The arm of a demolition machine swings on a fixed 50 mm pin between two towers, whose inner faces are 120 mm either side of the middle. This part is the arm's bearing housing on that pin. It joins the arm's two side plates, 15 mm thick, with inner faces 72 mm either side and rounded to 62 mm radius about the pin.

It holds two bushes, 60 mm outside and 45 mm long, each behind a 4 mm dust seal of the same diameter. The arm's main cylinder can put 196 kN across the joint, and slewing twists it sideways. The towers are welded and their gap varies by 2 mm, so 80 mm shim rings, nominally 2 mm at each end, are picked to leave 0.5 mm of play an end. One per machine, 60 a year.

Its length follows from the gap: 240 mm less 2 mm of shims and 0.5 mm of play at each end gives 235 mm. Making it short on purpose lets a picked pack of shims absorb the welding error, and nobody has to machine the towers' faces.

I use S355 hollow bar with a smaller bore, finished to 90 mm outside and 60 mm inside. The 15 mm wall keeps the bushes round under 98 kN each, welds well to 15 mm plate, and gives the 80 mm shims a ring 9 mm wide to bear on. It still leaves 17 mm of side plate around it.

The tube runs right through both plates and stands out 30 mm beyond each. With a seal outside each bush, the bushes then cover the span from 67 to 112 mm, so each lies over its plate, and the load hardly bends the tube. The wide spacing also suits the slewing twist.

Welding pulls the tube out of true, so it is turned with stock in the bore and bored in line afterwards. Chamfers of 1 mm lead the bushes in.

CAD program (CadQuery, mm):

```python
"""Root tube, drawn along z from one end; the middle between the towers is at z = 117.5."""

import cadquery as cq

SHIM, SHIM_PLAY = 2, 0.5  # a weldment holds its widths to 2 mm: a pack of shims, 0 to 4 thick, is picked for each side of what fits into it, and leaves this play
LEAD = 1  # lead-in chamfers
TOWER_IN = 120
MAIN_BUSH = 60
MAIN_TUBE = 90


def ring_profile(outside, inside, length, lead=LEAD):
    a, b = inside / 2, outside / 2
    return [(a + lead, 0), (b - lead, 0), (b, lead), (b, length - lead), (b - lead, length), (a + lead, length), (a, length - lead), (a, lead)]


ROOT_TUBE_L = 2 * (TOWER_IN - SHIM - SHIM_PLAY)
profile = ring_profile(MAIN_TUBE, MAIN_BUSH, ROOT_TUBE_L)

result = cq.Workplane("XZ").polyline(profile).close().revolve(360, (0, 0, 0), (0, 1, 0))
```
